Our motor's encoder cable must bear a 60 N pull, and pushing and twisting, without its fine cores feeling any of it. Design the clamp on the outside of the housing.

Datum: the flat seat, on the cable's axis. The cable is 6 mm thick and has a crimped hexagonal ferrule, 8.5 mm across flats and 4 mm long, which stands on the seat over a rubber grommet that pushes it outward. Two M3 threads lie 8 mm either side of the axis, across the motor's length, and are 5.3 mm deep. Pan heads are 5.6 mm wide.

The seat is 25.5 mm wide across the motor. Along it there are 8.3 mm ahead of the axis and 5.7 behind, the last 0.4 of which is lost to the housing's rounded edge. Stay within 20 mm of height. Splashes, and up to 100 °C. Make it for 20,000 motors a year.

The ferrule is already fixed to the cable, so the clamp only has to shut it in. One moulded block in flame-retardant PBT-GF30 does that with two screws.

The block is 11 x 24 x 7.5 mm, which stays within the 5.7 mm behind the axis. It overhangs the flat there by 0.2 mm, over the rounded edge; ferrule and screws bear well inside that. A hexagonal pocket in its seat, 8.7 mm across flats and 4 deep, takes the ferrule with 0.2 mm play. Its flats stop twist and leave 1.15 mm of wall at the sides. The shoulder round the 6.4 mm cable hole takes the pull: 60 N on about 30 mm² is 2 MPa.

The cable hole widens at its mouth, so the jacket doesn't bend over a sharp edge. The screw heads sink 2 mm into 6 mm recesses. That leaves 5.5 mm under them, and M3 x 10 screws then reach 4.5 mm into the threads, 0.8 short of their end. Outer walls have 1° of draft, and the pocket is formed by the tool's lower half.

CAD program (CadQuery, mm):

```python
"""Encoder outlet."""

import math
import cadquery as cq

draft = 1
lead_in = 0.5
clear = {2.5: 2.9, 3: 3.4, 4: 4.5}  # clearance holes
clamp_size, clamp_round, clamp_screw, clamp_sink, clamp_sink_d = (11, 24, 7.5), 1.5, 8, 2, 6
signal_hole_d = 6.4
ferrule_af = 8.5
ferrule_long = 4
ferrule_play = 0.2


def slope(angle):
    return math.tan(math.radians(angle))


clamp_holes = [(0, side * clamp_screw) for side in (-1, 1)]

long, wide, high = clamp_size
clamp = (
    cq.Workplane("XY")
    .placeSketch(cq.Sketch().rect(long, wide).vertices().fillet(clamp_round))
    .extrude(high, taper=draft)
    .faces(">Z").edges().fillet(lead_in)
)

ferrule_pocket = (
    cq.Workplane("XY")
    .polygon(6, (ferrule_af + ferrule_play) / math.cos(math.radians(30)))
    .extrude(ferrule_long, taper=draft / 2)
    .rotate((0, 0, 0), (0, 0, 1), 30)
)

signal_hole = (
    cq.Workplane("XZ")
    .polyline([
        (0, ferrule_long),
        (signal_hole_d / 2, ferrule_long),
        (signal_hole_d / 2 + 3 * slope(draft), high - lead_in),
        (signal_hole_d / 2 + lead_in, high),
        (0, high),
    ])
    .close()
    .revolve(360, (0, 0, 0), (0, 1, 0))
)

screw_sinks = (
    cq.Workplane("XY")
    .workplane(offset=high - clamp_sink)
    .pushPoints(clamp_holes)
    .circle(clamp_sink_d / 2)
    .extrude(clamp_sink, taper=-draft)
)

screw_holes = (
    cq.Workplane("XY")
    .pushPoints(clamp_holes)
    .circle(clear[3] / 2)
    .extrude(high, taper=-draft)
)

result = clamp.cut(ferrule_pocket).cut(signal_hole).cut(screw_sinks).cut(screw_holes)
```
